In a delivery robot's door drive, a link joins a crank's pin to a lever's pin, 70 mm apart. Both pins have shoulders of just under 4 mm diameter and 4 mm length, and the link lies in the 4 mm gap between lever and crank. A clutch spring 22.5 mm across sits round the crank's axis and dips into that gap. The axis is 19 mm from the crank's pin; with the door shut it lies 4.8 mm to the right of the straight line from crank pin to lever pin, and it moves further clear as the door opens. The space on the left is free. In the shut position the link carries up to 290 N along that line. Left-hand doors mirror the layout. Quantity: 6,000 a year.

A straight link would run into the clutch: the spring's radius is 11.3 mm and its centre only 4.8 mm from the line. I bow the link to the left, on an arc that stands 27.5 mm off the line at its middle. With a 12 mm band, that leaves 1.7 mm to the spring when the door is shut.

The bow costs strength, as the pull now bends the band. 290 N x 27.5 mm over 72 mm³ is 111 MPa, plus 8 MPa of plain tension. S235, 3 mm thick, takes this with room to spare.

Three millimetres in a 4 mm gap also leave 1 mm of play, so the link can't jam between lever and crank. It is laser cut, and both eyes are reamed to 4.1 mm for the pins. It stays flat, so the left-hand door uses the same piece upside down. Tumbling takes off the burrs before zinc plating.

The model, in CadQuery:

```python
"""Door link. Bowed round the clutch."""

import cadquery as cq

LINKAGE_T = 3
LINK = 70
LINK_BOW = 27.5
LINK_W = 12

# Radius of the bow, and the offset from a pin to the slot's outer corner
bow_r = ((LINK / 2) ** 2 + LINK_BOW**2) / (2 * LINK_BOW)
half_w = LINK_W / 2
dx = half_w * (LINK / 2) / bow_r
dy = half_w * (bow_r - LINK_BOW) / bow_r

link = (
    cq.Workplane("XY")
    .moveTo(-dx, dy)
    .threePointArc((LINK / 2, LINK_BOW + half_w), (LINK + dx, dy))
    .threePointArc((LINK + dy, -dx), (LINK - dx, -dy))
    .threePointArc((LINK / 2, LINK_BOW - half_w), (dx, -dy))
    .threePointArc((-dy, -dx), (-dx, dy))
    .close()
    .pushPoints([(0, 0), (LINK, 0)])
    .circle(4.1 / 2)
    .extrude(LINKAGE_T)
)

result = link
```
